- Leads the exhaust of one two-stroke cylinder straight up from a spraying aircraft's engine.
- Datum: the underside of its flange, which is 4 mm thick and has a 40.2 mm bore. The pipe is joined to it permanently.
- The port below is 36 mm across and must not be narrowed.
- The top of the engine's air filter is about 225 mm above the datum, off to one side. The exhaust must leave clearly above it.
- Room: 400 mm above the datum.
- Hot gas inside, rain and spray mist outside, engine vibration, 3 g on landing.
- Weight counts. 80 a year.

The pipe must clear the filter's top, or the engine breathes its own exhaust. At 293 mm long it ends some 68 mm above the filter and well inside the room allowed.

The flange asks for a 40 mm tube. A 0.8 mm wall leaves a 38.4 mm bore, wider than the port, and keeps the pipe to about 230 g. Stainless 304 stands hot gas and wet chemicals without a coating, and welds readily to the flange. Aluminium would be lighter but softens at exhaust temperature.

It is sawn from stock tube with two square ends. A bend or a bracket would only add weight: at 3 g the pipe's own pull gives about 1 MPa at its foot. There is no silencer in it, so it will be loud.

Left open while the aircraft stands, the top would let rain into the engine: 20 mm of rain sends some 23 ml of water down to the port, which can rust the cylinder or lock it at the next start. So each pipe is supplied with a loose silicone cap for 40 mm tube, with a red streamer, put on once the pipe is cold and taken off before starting. It adds no weight in flight, but it keeps rain out only if the crew puts it on.

CAD program (FreeCAD, mm):

```python
"""Exhaust pipe."""

import FreeCAD as App
import Part
from FreeCAD import Vector

PIPE_D = 40  # a loose silicone cap for this size keeps rain out while the aircraft stands
PIPE_WALL = 0.8
PIPE_L = 293


def ring(outer, inner, z0, z1):
    base = Vector(0, 0, z0)
    height = z1 - z0
    return Part.makeCylinder(outer / 2, height, base).cut(Part.makeCylinder(inner / 2, height, base))


d = PIPE_D
wall = PIPE_WALL
length = PIPE_L

result = ring(d, d - 2 * wall, 0, length)
Part.show(result)
```
